On top of a drone's hub stands a short mast with the satellite antenna and compass, about 0.1 kg at 115 mm above the plate. Your part joins the mast to that plate. The mast is a carbon tube, 14 outside and 12 inside, with a steel liner in its foot and a 3.1 hole through its front, 3.5 above its lower end. The compass must always point the same way, so neither mast nor foot may go on turned. The plate has a 10.5 cable hole on the mast's axis and two M3 clearance holes, 9.8 to either side of it and 2.1 behind. Around the foot the deck leaves an opening 30 wide. Landings reach 3 g, in all weathers. We make 200 aircraft a year, each with one mast.

The load is small: 0.1 kg at 3 g, 115 mm up, is 0.34 N m. What counts is direction and a snug fit, so this is a plain turned piece of 6061-T6, anodised against the weather.

The base is 26 across and 8.5 high, inside the deck's opening. A collar of 17 rises to 16.5, so the mast sits 15 deep in a 14.1 bore, on a shoulder 1.5 above the plate. Below that the bore is 10.5 for the cable.

Two M3 threads, 5.5 deep, meet the plate's holes from below. As these lie behind the axis, the foot fits one way only. A third M3 thread runs in from the front at 5 mm height, level with the mast's hole. Its screw passes the carbon and presses on the steel liner, so it fixes the mast's direction without crushing the tube. The base gives that screw 6 mm of thread, which the thin collar couldn't.

The part in CadQuery (millimetres):

```python
"""Mast foot."""

import math
import cadquery as cq

PITCH = {2: 0.4, 2.5: 0.45, 3: 0.5, 4: 0.7, 5: 0.8}  # ISO metric coarse
MAST_D = 14
FOOT_D = 26
FOOT_H = 8.5
COLLAR_D = 17
COLLAR_H = 16.5
FOOT_SCREWS = 10
MAST_SCREW_Z, FOOT_SKEW = 5, 12  # the foot's screws stand so many degrees off its diameter, so that it fits one way only
MAST_THREAD = 5.5
MAST_SEAT = 1.5
MAST_WAY = 10.5


def turned(point, angle):
    """A point of a plane, turned about the origin."""
    c, s = math.cos(math.radians(angle)), math.sin(math.radians(angle))
    return point[0] * c - point[1] * s, point[0] * s + point[1] * c


def tapped(points, size, depth):
    """A blind thread, with its core hole three pitches deeper."""
    thread = cq.Workplane("XY").pushPoints(points).circle(size / 2).extrude(depth)
    core = cq.Workplane("XY").pushPoints(points).circle((size - PITCH[size]) / 2).extrude(depth + 3 * PITCH[size])
    return thread.union(core)


def spun(profile):
    """Revolves (diameter, z) points about z."""
    points = [(d / 2, z) for d, z in profile]
    return cq.Workplane("XZ").polyline(points).close().revolve(360, (0, 0, 0), (0, 1, 0))


FOOT_POINTS = [turned((FOOT_SCREWS, 0), a) for a in (FOOT_SKEW, 180 - FOOT_SKEW)]

foot = spun([
    (MAST_WAY, 0),
    (FOOT_D, 0),
    (FOOT_D, FOOT_H - 1.5),
    (FOOT_D - 3, FOOT_H),
    (COLLAR_D, FOOT_H),
    (COLLAR_D, COLLAR_H - 0.5),
    (COLLAR_D - 1, COLLAR_H),
    (MAST_D + 0.1, COLLAR_H),
    (MAST_D + 0.1, MAST_SEAT),
    (MAST_WAY, MAST_SEAT),
])
foot = foot.cut(tapped(FOOT_POINTS, 3, MAST_THREAD))
foot = foot.cut(cq.Workplane("XZ", origin=(0, 0, MAST_SCREW_Z)).circle(3 / 2).extrude(FOOT_D))

result = foot
```
